Instrument frames are clamped to the lid of a small robot and moved about by their users. Two of these parts, side by side, give them something to clamp to.

- Payload fixings: M5 nuts for 6 mm slots. They must slide along at least 400 mm without being blocked.
- Lid: flat, 3 mm aluminium. Four M5 threads are ready beneath it, 10 mm either side of the part's long centreline and 143 mm either side of its middle. They start 3.6 mm below the lid's top.
- Lid screws with 9 mm heads, 248 mm from the middle at each end and nearly in line with the part, stay reachable.
- Load: half of a 35 kg payload at 3 g, about 515 N.
- Outdoors, wet, -20 to 60 °C.
- 600 a year.

The nuts ask for a standard slot, so I saw the part from 20 × 40 mm extruded 6063 profile with 6 mm slots, then drill and anodise it. No new extrusion die is needed. Lying flat, it offers two slots on top and one along each side.

At 450 mm it gives the sliding length and ends 18.5 mm short of the lid screws' heads.

The fixing screws go down through the top slots, where their heads would normally block the nuts. The counterbores are therefore 9 mm wide and 12.2 mm deep. A 5 mm high head then lies 7.2 mm down, 1.1 mm below the slot floor at 6.1 mm. The same depth puts the head's seat just below the profile's core hole, where at least 1.7 mm of metal remains above the lower slot. The price is four places where the slot is open to 9 mm and a nut shouldn't be tightened.

The side slots' floors lie only 3.9 mm from the screws' axes, so the counterbores break 0.6 mm into them and an ordinary 8.5 mm head would stand 0.35 mm inside, where it could block a nut 143 mm either side of the middle. The fixing screws are therefore M5 × 20 cap screws with heads turned down to 7.2 mm, which stay clear even with the 0.25 mm of play in their 5.5 mm holes. They are of stainless steel, which has no coating to lose in turning. Tightened to 2 N m, each presses about 2 kN on 17 mm² of seat, or 118 MPa, which 6063-T6 bears. That makes 2400 screws to turn a year, and a lost one mustn't be replaced by an ordinary one.

The part in CadQuery (millimetres):

```python
"""Rail, lying along y with its centre at the origin; the lid's top is at z = -10."""

import cadquery as cq

CLEAR = {3: 3.4, 4: 4.5, 5: 5.5, 6: 6.6, 8: 9}  # clearance holes, ISO 273
RAIL_W = 40
RAIL_H = 20
RAIL_L = 450
SLOT_MOUTH, SLOT_LIP, SLOT_W, SLOT_DEPTH, RAIL_CORE = 6.2, 1.8, 11, 6.1, 4.2
RAIL_SCREW_Y, RAIL_SEAT_D, RAIL_SEAT = 143, 9, 12.2  # the screws' heads, turned down to 7.2, lie clear of all the slots, so T-nuts slide past
RAIL_HOLES = [(x, y) for y in (-RAIL_SCREW_Y, RAIL_SCREW_Y) for x in (-RAIL_W / 4, RAIL_W / 4)]


def outline(points):
    """A closed outline through (x, z), extruded over the rail's length."""
    return cq.Workplane("XZ", origin=(0, RAIL_L / 2, 0)).polyline(points).close().extrude(RAIL_L)


h, mouth, wide = RAIL_H / 2, SLOT_MOUTH / 2, SLOT_W / 2
lip, floor, floor_half = h - SLOT_LIP, h - SLOT_DEPTH, 2.8
half_slot = [(h + 1, mouth), (lip, mouth), (lip, wide), (floor + wide - floor_half, wide), (floor, floor_half)]
half_void = [(floor_half, -lip), (floor_half, -SLOT_DEPTH), (SLOT_DEPTH, -floor_half), (SLOT_DEPTH, floor_half), (floor_half, SLOT_DEPTH), (floor_half, lip)]
slot = outline(half_slot + [(x, -y) for x, y in half_slot[::-1]])
void = outline(half_void + [(-x, -y) for x, y in half_void])
core = cq.Workplane("XZ", origin=(0, RAIL_L / 2, 0)).circle(RAIL_CORE / 2).extrude(RAIL_L)

rail = cq.Workplane("XY").box(RAIL_W, RAIL_L, RAIL_H).edges("|Y").fillet(1.5).cut(void)
for x, outward in ((h, 0), (-h, 180)):
    rail = rail.cut(core.translate((x, 0, 0)))
    for angle in (outward - 90, outward, outward + 90):
        rail = rail.cut(slot.rotate((0, 0, 0), (0, 1, 0), angle).translate((x, 0, 0)))


def on_lip(edge):
    """Whether an edge along the rail is a corner of a slot's mouth."""
    c = edge.Center()
    return abs(abs(c.z) - mouth) < 0.01 or abs(abs(abs(c.x) - h) - mouth) < 0.01


rail = rail.edges("|Y").filter(on_lip).fillet(0.4)
rail = (
    rail.copyWorkplane(cq.Workplane("XY", origin=(0, 0, h)))
    .pushPoints(RAIL_HOLES)
    .cboreHole(CLEAR[5], RAIL_SEAT_D, RAIL_SEAT)
)

result = rail
```
